This part carries a robot arm's shoulder drive on a flat steel wall pad, 420 high by 180 wide, with the shoulder axis level and 250 mm from the wall. One side takes a reducer: flange 294, spigot 244 × 30 with O-ring, twenty-four M12 on a 269 circle. The motor adapter's face lies 110 mm behind the reducer's flange face. Its spigot is 236 × 8, centred 27 mm from the axis toward the wall, with six M10 on a 268 circle about that centre, at 45, 90 and 135° to each side of the line away from the wall. Gears of 174 mm on the axis and 58 mm at 112 mm toward the wall turn between them in grease. A 25 mm hose must pass parallel to the axis near the wall. An 8 mm dowel clocks the adapter, on its bolt circle 67.5° above the line away from the wall, and two 12 mm dowels place the foot on the wall pad. A steel zeroing pad, 45 × 104 × 5, sits on the nose with two M5 screws and two 4 mm dowels. Two earth wires end at M5 screws on the motor's side. The joint's peak torque is 3,140 N m, and 1.5 kN hangs on the axis. Indoors, 40 a year.

The gear room has to be a closed, stiff housing with a foot on it, which suits a cored sand casting in A356-T6; the seats and the wall face are milled afterwards. The round end has a radius of 150 mm, and two overlapping bores, 244 and 236 across, form the reducer's seat and the gear room.

The foot is 380 × 155 mm and 35 thick. At the wall the moment is 3,140 + 1,500 × 0.25 = 3,500 N m. Two rows of three M16 stand 332 mm apart, so each pulls about 3.5 kN, which is little for an M16. Scooped corners lead the foot into the body without a sharp notch, and two pockets in the motor's side take out metal.

The hose hole is 45 mm and keeps 32.5 mm where a flat leaves more metal in the foot. The O-ring's bore has a 2 mm lead-in at 30°, so the ring isn't cut as the reducer goes in. The nose has a small machined flat with two M5 threads and two dowel holes.

CAD program (FreeCAD, mm):

```python
"""Wall bracket. The shoulder axis is z, toward the reducer's side; x points away from the wall and y up. The reducer's flange face lies at z = -10."""

import FreeCAD as App
import Part
from FreeCAD import Vector
import math

STAND_OFF = 250  # wall to shoulder axis
DRAFT = math.tan(math.radians(1.2))
LEAD = 0.5  # lead-in chamfer of pilots, seats and shaft ends
RING_LEAD = (2, 30)  # lead-in of a bore that an O-ring enters: width, degrees to its axis
UP, DOWN = Vector(0, 0, 1), Vector(0, 0, -1)
FORE, AFT = Vector(1, 0, 0), Vector(-1, 0, 0)


def polar(radius, angle, about=(0, 0)):
    return about[0] + radius * math.cos(math.radians(angle)), about[1] + radius * math.sin(math.radians(angle))


def bolt_circle(radius, count, start=0, about=(0, 0)):
    return [polar(radius, start + 360 * k / count, about) for k in range(count)]


def outline(circles, inset=0.0, z=0.0):
    """The string drawn counter-clockwise round circles (x, y, r); r is negative at a hollow."""
    circles = [(Vector(x, y, z), r - inset) for x, y, r in circles]
    normals = []
    for (a, ra), (b, rb) in zip(circles, circles[1:] + circles[:1]):
        along = b - a
        lean = max(-1, min(1, (ra - rb) / along.Length))
        lean = round(lean) if abs(lean) > 1 - 1e-9 else lean
        along.normalize()
        normals.append(along * lean + Vector(along.y, -along.x, 0) * math.sqrt(1 - lean * lean))
    edges = []
    for k, (centre, r) in enumerate(circles):
        come, leave = normals[k - 1], normals[k]
        turn = math.degrees(math.atan2(come.cross(leave).z, come.dot(leave))) % math.copysign(360, r)
        middle = App.Rotation(Vector(0, 0, 1), turn / 2).multVec(come)
        edges.append(Part.Arc(centre + come * r, centre + middle * r, centre + leave * r).toShape())
        following, r_next = circles[(k + 1) % len(circles)]
        start, end = centre + leave * r, following + leave * r_next
        if (end - start).Length > 1e-4:
            edges.append(Part.LineSegment(start, end).toShape())
    return Part.Wire(edges)


def corners(points):
    """The circles that round a counter-clockwise polygon of (x, y, corner radius)."""
    circles = []
    for k, (x, y, r) in enumerate(points):
        here = Vector(x, y, 0)
        back = Vector(*points[k - 1][:2], 0) - here
        ahead = Vector(*points[(k + 1) % len(points)][:2], 0) - here
        back.normalize()
        ahead.normalize()
        middle = back + ahead
        middle.normalize()
        centre = here + middle * (r / math.sqrt((1 - back.dot(ahead)) / 2))
        circles.append((centre.x, centre.y, math.copysign(r, ahead.cross(back).z)))
    return circles


def mirrored(lower_half):
    """A list of circles or corners on the -y side, from left to right, completed across the x axis."""
    return [*lower_half, *[(x, -y, r) for x, y, r in lower_half[::-1] if y]]


def drafted(circles, *levels):
    """A ruled loft through the outline at each (z, inset)."""
    return Part.makeLoft([outline(circles, inset, z) for z, inset in levels], True, True)


def turned(points):
    """A round piece about z, from the (r, z) corners of its half section."""
    profile = Part.makePolygon([Vector(r, 0, z) for r, z in [*points, points[0]]])
    return Part.Face(profile).revolve(Vector(0, 0, 0), Vector(0, 0, 1), 360)


COARSE = {3: 0.5, 4: 0.7, 5: 0.8, 6: 1, 8: 1.25, 10: 1.5, 12: 1.75}
CLEARANCE = {3: 3.4, 4: 4.5, 5: 5.5, 6: 6.6, 8: 9, 10: 11, 12: 13.5, 16: 18.5}
DRILL_POINT = 0.3  # height of a 118 degree point over its diameter


def holes(points, way, wall):
    """Like holes in one face. They start at the points, and way points out of the metal."""
    hole = turned([(0, 0), *wall])
    tools = []
    for p in points:
        tool = hole.copy()
        tool.Placement = App.Placement(p, App.Rotation(Vector(0, 0, 1), way))
        tools.append(tool)
    return tools


def tapped(points, way, size, depth):
    pitch = COARSE[size]
    core = round(size - pitch + 0.01, 1)
    drilled = depth + math.ceil(3 * pitch)
    return holes(points, way, [(size / 2, 0), (size / 2, -depth), (core / 2, -depth), (core / 2, -drilled), (0, -drilled - DRILL_POINT * core)])


def clearing(points, way, size, depth):
    r = CLEARANCE[size] / 2
    return holes(points, way, [(r, 0), (r, -depth), (0, -depth)])


def reamed(points, way, d, depth):
    return holes(points, way, [(d / 2, 0), (d / 2, -depth), (0, -depth - DRILL_POINT * d)])


def seat(radius, mouth, floor, at=(0, 0), lead=(LEAD, 45)):
    """Bored seat along z with its lead-in chamfer."""
    inward = math.copysign(lead[0] / math.tan(math.radians(lead[1])), floor - mouth)
    section = [(0, mouth), (radius + lead[0], mouth), (radius, mouth + inward), (radius, floor), (0, floor)]
    return turned(section).translated(Vector(*at, 0))


# Shoulder drive
SEAT = -10  # underside of the case flange
CASE_R = 122
CASE_SCREW, CASE_CIRCLE, CASE_COUNT = 12, 134.5, 24
FAR = -120  # the face that takes the motor adapter
ROOM_X, ROOM_R = -27, 118  # centre and radius of the gear room, which pilots the adapter
ADAPTER_SCREW = 10
ADAPTER_CIRCLE = 134  # radius about the gear room's centre
ADAPTER_ANGLES = (45, 90, 135, 225, 270, 315)
ADAPTER_DOWEL, DOWEL_ANGLE = (8, 20), (67.5,)
ADAPTER_DOWEL_DEPTH = ADAPTER_DOWEL[1] / 2 + 2
CLIP_SCREW = 5


def adapter_points(angles):
    return [Vector(*polar(ADAPTER_CIRCLE, a, (ROOM_X, 0)), FAR) for a in angles]


BRACKET_NEAR, BRACKET_PARTING = 35, -60
BOSS_R = 150
FOOT_T, FOOT_HALF, FOOT_CHAMFER = 35, 190, 12
FOOT_FRONT = FOOT_T - STAND_OFF
WAIST_HALF, WAIST_FAR_HALF = 100, 122  # the far half is wider
SCOOP_R, BLEND_R = 45, 90
BRACKET_EDGE = 3  # round the near face
GUSSET, GUSSET_T = mirrored([(FOOT_FRONT - 3, 6 - FOOT_HALF, 5.5), (0, 0, BOSS_R - 1)]), 20
CASE_CLEARANCE_R = 155
BRACKET_STEP = -54  # where the reducer's seat meets the gear room
HOSE_HOLE = (-222, 22.5, -232, -15)  # centre, radius, its flat, where the flat starts
HOSE_MOUTH = 1.5
BRACKET_SPOT = ((-200, 84), 6, 1.5)  # centre, radius, depth
BRACKET_POCKET = corners([(-207, 38, 10), (-160, 38, 10), (-145, 88, 10), (-207, 88, 10)])  # lightens the far side
BRACKET_POCKET_FLOOR = 5
WALL_BOLTS = [Vector(-STAND_OFF, side * 166, z) for side in (1, -1) for z in (10, -28, -97)]  # M16
WALL_DOWELS = [Vector(-STAND_OFF, -70, 18), Vector(-STAND_OFF, 70, 18)]
SPOT_FACE = (32, 3)  # takes a washer ISO 7089 M16
ZERO_CENTRE = Vector(146, 0, -65)
ZERO_PAD = (45, 104, 5)
ZERO_SCREWS = [ZERO_CENTRE + Vector(0, 0, z) for z in (38, -38)]
ZERO_DOWELS, DOWEL = [ZERO_CENTRE + Vector(0, 0, z) for z in (27, -27)], (4, 12)  # the bracket is reamed through the zeroing pad
BRACKET_EARTHS = [Vector(-228, 112, FAR), Vector(-228, -112, FAR)]  # bare terminals for the earth wire to the arm and the machine's earth wire
BRACKET_HOLES = [
    *tapped([Vector(x, y, SEAT) for x, y in bolt_circle(CASE_CIRCLE, CASE_COUNT, 180 / CASE_COUNT)], UP, CASE_SCREW, 25),
    *tapped(adapter_points(ADAPTER_ANGLES), DOWN, ADAPTER_SCREW, 2 * ADAPTER_SCREW + 2),
    *reamed(adapter_points(DOWEL_ANGLE), DOWN, ADAPTER_DOWEL[0], ADAPTER_DOWEL_DEPTH),
    *tapped(BRACKET_EARTHS, DOWN, CLIP_SCREW, 12),
    *clearing(WALL_BOLTS, AFT, 16, FOOT_T),
    *reamed(WALL_DOWELS, AFT, 12, 16),
    *tapped(ZERO_SCREWS, FORE, 5, 10),
    *reamed(ZERO_DOWELS, FORE, DOWEL[0], 8),
]


def bracket_outline(waist, scoop):
    blend_y = waist + BLEND_R
    blend_x = -math.sqrt((BOSS_R + BLEND_R) ** 2 - blend_y**2)
    return mirrored([(1 - STAND_OFF, 6 - FOOT_HALF, 6), (FOOT_FRONT - 6, 6 - FOOT_HALF, 6), (FOOT_FRONT + scoop, -waist - scoop, -scoop),
                     (blend_x, -blend_y, -BLEND_R), (0, 0, BOSS_R)])


def bracket_blank():
    """The outside as it leaves the sand."""
    near, far = [drafted(bracket_outline(waist, scoop), (BRACKET_PARTING, 0), (z, DRAFT * abs(z - BRACKET_PARTING)))
                 for waist, scoop, z in ((WAIST_HALF, SCOOP_R, BRACKET_NEAR), (WAIST_FAR_HALF, 15, FAR))]
    blank = near.fuse(far).removeSplitter()
    blank = blank.makeFillet(BRACKET_EDGE, [e for e in blank.Edges if e.CenterOfMass.z > BRACKET_NEAR - 0.1])
    gusset = drafted(GUSSET, (BRACKET_PARTING - GUSSET_T / 2, 1), (BRACKET_PARTING, 0), (BRACKET_PARTING + GUSSET_T / 2, 1))
    blank = blank.fuse(gusset).removeSplitter()
    r, x = FOOT_CHAMFER + 22, -STAND_OFF - FOOT_T - 5
    chamfers = []
    for y in (FOOT_HALF + 10, -FOOT_HALF - 10):
        for z in (BRACKET_NEAR + 10, FAR - 10):
            square = Part.makePolygon([Vector(x, y + r, z), Vector(x, y, z + r), Vector(x, y - r, z), Vector(x, y, z - r), Vector(x, y + r, z)])
            chamfers.append(Part.Face(square).extrude(Vector(2 * (FOOT_T + 5), 0, 0)))
    return blank.cut(chamfers)


def bracket_pocket(prints=3):
    return drafted(BRACKET_POCKET, (FAR - prints, 1 + DRAFT * prints), (FAR, 1), (BRACKET_PARTING, 0), (BRACKET_POCKET_FLOOR, 2))


def hose_hole(top=BRACKET_NEAR, bottom=FAR):
    x, r, flat, start = HOSE_HOLE
    hole = Part.makeCylinder(r, top - bottom, Vector(x, 0, bottom))
    return hole.cut(Part.makeBox(r, 2 * r, start - bottom, Vector(flat - r, -r, bottom)))


def make_wall_bracket():
    pocket = bracket_pocket()
    spot_at, spot_r, spot_depth = BRACKET_SPOT
    bracket = bracket_blank()
    for tool in (
        Part.makeBox(50, 600, 400, Vector(-STAND_OFF - 50, -300, -250)),
        Part.makeCylinder(CASE_CLEARANCE_R, BRACKET_NEAR - SEAT, Vector(0, 0, SEAT)),
        seat(CASE_R, SEAT, BRACKET_STEP, lead=RING_LEAD),
        seat(ROOM_R, FAR, BRACKET_STEP, at=(ROOM_X, 0)),
        hose_hole(),
        pocket,
        pocket.mirror(Vector(0, 0, 0), Vector(0, 1, 0)),
        seat(HOSE_HOLE[1], BRACKET_NEAR, HOSE_HOLE[3], at=(HOSE_HOLE[0], 0), lead=(HOSE_MOUTH, 45)),
        Part.makeCylinder(spot_r, spot_depth, Vector(*spot_at, BRACKET_NEAR - spot_depth)),
    ):
        bracket = bracket.cut(tool)
    bracket = bracket.cut([Part.makeCylinder(SPOT_FACE[0] / 2, 2 * SPOT_FACE[1], p + Vector(FOOT_T - SPOT_FACE[1], 0, 0), FORE) for p in WALL_BOLTS])
    width, height = ZERO_PAD[0] + 0.4, 2 * ZERO_PAD[1]
    bracket = bracket.cut(Part.makeBox(ZERO_PAD[2], width, height, ZERO_CENTRE - Vector(0, width / 2, height / 2)))
    return bracket.cut(BRACKET_HOLES).removeSplitter()


result = make_wall_bracket()
Part.show(result)
```
